Cables to a saw's moving part and to its switch post rise behind it in corrugated conduit. This part holds a conduit's end fitting out from an upright steel face. One goes on the base's rear wall, one on a square post.

- The fitting's axis runs parallel to the face, 82 mm from it.
- The fitting has an M20 x 1.5 thread, 12 mm long, and a hexagon of 27 mm; a nut 6 mm high holds it from the other side.
- On the base the next conduit stands 38 mm to one side, on a holder of its own.
- The conduit to the moving part flexes with every cut. Allow for someone catching it with 200 N along the fitting's axis.
- Splashed with coolant; hands reach past it when cables are threaded.
- 800 a year, for 400 saws.

A flat tongue standing square on the face is all this needs: S235, 5 mm thick, 36 mm wide and 100 mm long, laser-cut, tumbled and welded along its root.

The hole is 20.4 mm, 82 mm from the root, so the M20 thread passes freely. Plate and nut together take 11 of the thread's 12 mm.

The width has a limit on each side. The fitting's hexagon measures 31 mm over its corners and should seat fully, while the next holder leaves 38 mm. At 36 mm there are 2 mm between two equal tongues.

A pull of 200 N bends the root with 16.4 N m. Its section modulus is 36 x 5² / 6 = 150 mm³, so the stress is 109 MPa, under half of the steel's yield. The outer corners are rounded to 16 mm, since hands pass there.

CAD program (CadQuery, mm):

```python
"""Conduit bracket."""

import cadquery as cq

GLAND_HOLE = 20.4
WALL = 5
CONDUIT_BRACKET = 82
CONDUIT_LUG_WIDE = 36

reach = CONDUIT_BRACKET
half = CONDUIT_LUG_WIDE / 2

result = (
    cq.Workplane("XY", origin=(0, 0, -WALL))
    .center(0, (half - reach) / 2)
    .rect(CONDUIT_LUG_WIDE, reach + half)
    .extrude(WALL)
    .edges("|Z and >Y")
    .fillet(half - 2)
    .faces(">Z")
    .workplane(origin=(0, 0, 0))
    .hole(GLAND_HOLE)
)
```
